This is the corner rail of a 3U CubeSat. It slides in the launch dispenser and ties the inner frames together. Take the outer corner edge and the middle of the length as datum.

- Dispenser: two sliding faces, each 8.5 mm wide, with a 1 mm radius on the outer edge. Nothing may stand out of them.
- End frames: their feet begin 163.25 mm either side of the middle and continue the rail.
- Inner frames: their corners lie 2 mm behind both sliding faces. Their M2.5 threads sit 4.5 mm from the edge, behind one face only, at 6, 30, 54, 66, 126, 138 and 158 mm either side of the middle. Screws are countersunk, with heads 5.6 mm across.
- We expect to move inner frames in later satellites.
- Load: 3.2 kg at 12 g along the rails, shared by four.

Each satellite has four, so 48 a year, and one part should fit every corner.

An angle with 8.5 mm legs, 2 mm thick and 326.5 mm long, fills exactly the space between dispenser and frames. I mill it from 7075 and hard-anodise it, since it slides. The axial load is 3.2 x 9.81 x 12 / 4 = 94 N on about 21 mm² at a screw hole, or under 5 MPa.

The heads must stay under the sliding face, so the countersinks are 6.2 mm across for a 5.6 mm head, which sinks it 0.3 mm. They go 1.75 mm deep and leave 0.25 mm of straight hole in the leg.

I drill the whole face at a 12 mm pitch from -150 to 150 mm, with one more hole at each end at 158 mm: 28 in all. All the given screws fall on this row, and a frame can later move in 12 mm steps. The row is symmetrical about the middle, so the rail can be turned end for end and one part serves all four corners.

CAD program (FreeCAD, mm):

```python
"""Rail. The outer edge stands on the z axis; the drilled face looks to -y."""

import math
import FreeCAD as App
import Part
from FreeCAD import Vector

BODY, LENGTH, RAIL, FOOT, EDGE_R = 100, 340.5, 8.5, 7, 1
LEG = 2  # the rails are angles
HALF = BODY / 2
END_H = LENGTH / 2 - FOOT
RAIL_PITCH, RAIL_HOLES, RAIL_SCREW_AT, END_SCREW_H = 12, 26, 45.5, 158
RAIL_SUNK = 6.2  # the heads lie 0.3 under the sliding faces, and the largest that ISO 10642 allows still 0.16
CLEAR = {1.6: 1.8, 2: 2.2, 2.5: 2.7, 3: 3.2, 4: 4.5}


RAIL_HOLE_HS = [-END_SCREW_H, *((k - (RAIL_HOLES - 1) / 2) * RAIL_PITCH for k in range(RAIL_HOLES)), END_SCREW_H]


def countersunk_hole(x, z):
    radius, sink_radius = CLEAR[2.5] / 2, RAIL_SUNK / 2
    sink = sink_radius - radius  # 90 degree head
    head = Part.makeCone(sink_radius, radius, sink, Vector(x, 0, z), Vector(0, 1, 0))
    shank = Part.makeCylinder(radius, LEG, Vector(x, sink, z), Vector(0, 1, 0))
    return head.fuse(shank)


points = [(EDGE_R, 0), (RAIL, 0), (RAIL, LEG), (LEG, LEG), (LEG, RAIL), (0, RAIL), (0, EDGE_R)]
outline = Part.makePolygon([Vector(x, y, -END_H) for x, y in points])
mid = EDGE_R * (1 - math.sqrt(0.5))
corner = Part.Arc(Vector(0, EDGE_R, -END_H), Vector(mid, mid, -END_H), Vector(EDGE_R, 0, -END_H)).toShape()
section = Part.Face(Part.Wire(outline.Edges + [corner]))

rail = section.extrude(Vector(0, 0, 2 * END_H))
rail = rail.cut([countersunk_hole(HALF - RAIL_SCREW_AT, h) for h in RAIL_HOLE_HS])

result = rail
Part.show(result)
```
